All connections of a mains-powered generator pass through this panel. Datum: centre line, underside of the shell; y to the left seen from behind, z up. Places are (y, z).

- Chassis: M3 nuts at (±108, 28) and (±108, 78).
- Shells: room from z 3 to 98, y ±119, corners R9.
- Link bay: upright rim 25.6 x 78.1 mm, R4, at (−80, 49.5); 2.9 mm screws 17.5 mm to either side. Plugging in pushes with an estimated 50 N.
- Mains inlet: snaps behind 2 mm of sheet in an upright 27.5 x 47.5 mm opening at (70, 62).
- Fan: at (15, 62), bore 37.4 mm, M3 screws on a 32 mm square. It blows out 11 m³/h, which must also get in.
- USB socket for a 12 x 4.5 mm plug: (24, 23.1).
- M4 earth stud: (94, 53).

No 12 mm test finger may enter. 1,000 a year, wiped with ethanol.

The inlet sets the thickness: its snaps need 2 mm of sheet. Laser-cut aluminium 5052-H32 gives all these openings without a tool and can be earthed. It is tumbled and powder coated, with the earth point masked.

The plate is 237 x 94 mm with R9 corners, about 0.5 mm clear of the shells. The link bay's opening is 0.6 mm larger than its rim. 

Air leaves through six upright slots, 22 to 36 mm long. Their ends follow the fan's round bore and stay 0.5 mm inside it, so none of their area is hidden behind the frame's rim. It enters through eight slots of 29 mm at y −46. These have 8 x 85 = 680 mm² against 528 mm² at the fan, so the inlet doesn't throttle it. Every slot is 3 mm wide, far too narrow for the test finger.

The USB opening is 16 x 9 mm, about 2 mm clear of the plug's metal shell all round.

The part in build123d (millimetres):

```python
"""Core rear panel. It lies on its outer face: x is the brief's y, and y is the brief's z."""

from math import radians, tan
from build123d import *

HEIGHT = 101
WALL = 3
EDGE_R = 12
DRAFT = 1  # the link bay's walls lean by this
LEAN = tan(radians(DRAFT))
SHEET = 2
CHASSIS_Z = 8
FLANGE_Y = 108
PANEL_SCREWS = [(y, z) for y in (-FLANGE_Y, FLANGE_Y) for z in (28, 78)]
PANEL_W, PANEL_H = 237, 94
M3_CLEAR = 3.4
LINK_Y = -80
LINK_Z = 49.5
BAY = (21, 73.5)
BAY_DEEP = 20
BAY_T = 2
BAY_SCREW = 17.5
BAY_RIM = [size + 2 * (BAY_T + (BAY_DEEP - SHEET) * LEAN) for size in BAY]
BAY_SCREWS = [(-BAY_SCREW, 0), (BAY_SCREW, 0)]
PANEL_BOND = (94, 53)
INLET_Y, INLET_Z, INLET_CUT = 70, 62, (27.5, 47.5)  # IEC 60320 C14 with fuse and switch
FAN_Y, FAN_Z, FAN_PITCH, VENT_Y, VENT_W, VENT_PITCH = 15, 62, 32, -46, 3, 5.5
FAN_SCREWS = [(FAN_Y + a * FAN_PITCH / 2, FAN_Z + b * FAN_PITCH / 2) for a in (-1, 1) for b in (-1, 1)]
USB_Y, USB_CUT = 24, (16, 9)  # USB type A
BOARD_T = 1.6
BOARD_POST = 10
BOARD_Z = CHASSIS_Z + BOARD_POST
BOARD_TOP = BOARD_Z + BOARD_T


def holes(d, places, depth=None):
    with Locations(*places):
        Hole(d / 2, depth)


def panel(thick, d):
    """A plate that closes the end of a unit."""
    with BuildPart() as plate:
        with BuildSketch():
            with Locations((0, HEIGHT / 2)):
                RectangleRounded(PANEL_W, PANEL_H, EDGE_R - WALL)
        extrude(amount=thick)
        holes(d, PANEL_SCREWS)
    return plate.part


def rear_panel(*bays):
    with BuildPart() as plate:
        add(panel(SHEET, M3_CLEAR))
        with BuildSketch(), Locations(*[(y, LINK_Z) for y in bays]):
            RectangleRounded(BAY_RIM[0] + 0.6, BAY_RIM[1] + 0.6, 2 * BAY_T + 0.3)
            with Locations(*BAY_SCREWS):
                Circle(M3_CLEAR / 2)
        extrude(amount=SHEET, mode=Mode.SUBTRACT)
        holes(4, [PANEL_BOND])
    return plate.part


with BuildPart() as plate:
    add(rear_panel(LINK_Y))
    with BuildSketch():
        with Locations((INLET_Y, INLET_Z)):
            RectangleRounded(*INLET_CUT, 1)
        with Locations((USB_Y, BOARD_TOP + 3.5)):
            RectangleRounded(*USB_CUT, 1)
        for k, long in enumerate((22, 32, 36, 36, 32, 22)):  # the fan's grille
            with Locations((FAN_Y + (k - 2.5) * VENT_PITCH, FAN_Z)):
                SlotOverall(long, VENT_W, rotation=90)
        with Locations((VENT_Y, HEIGHT / 2)), GridLocations(VENT_PITCH, 33, 4, 2):  # air inlet
            SlotOverall(29, VENT_W, rotation=90)
    extrude(amount=SHEET, mode=Mode.SUBTRACT)
    holes(M3_CLEAR, FAN_SCREWS)

result = plate.part
```
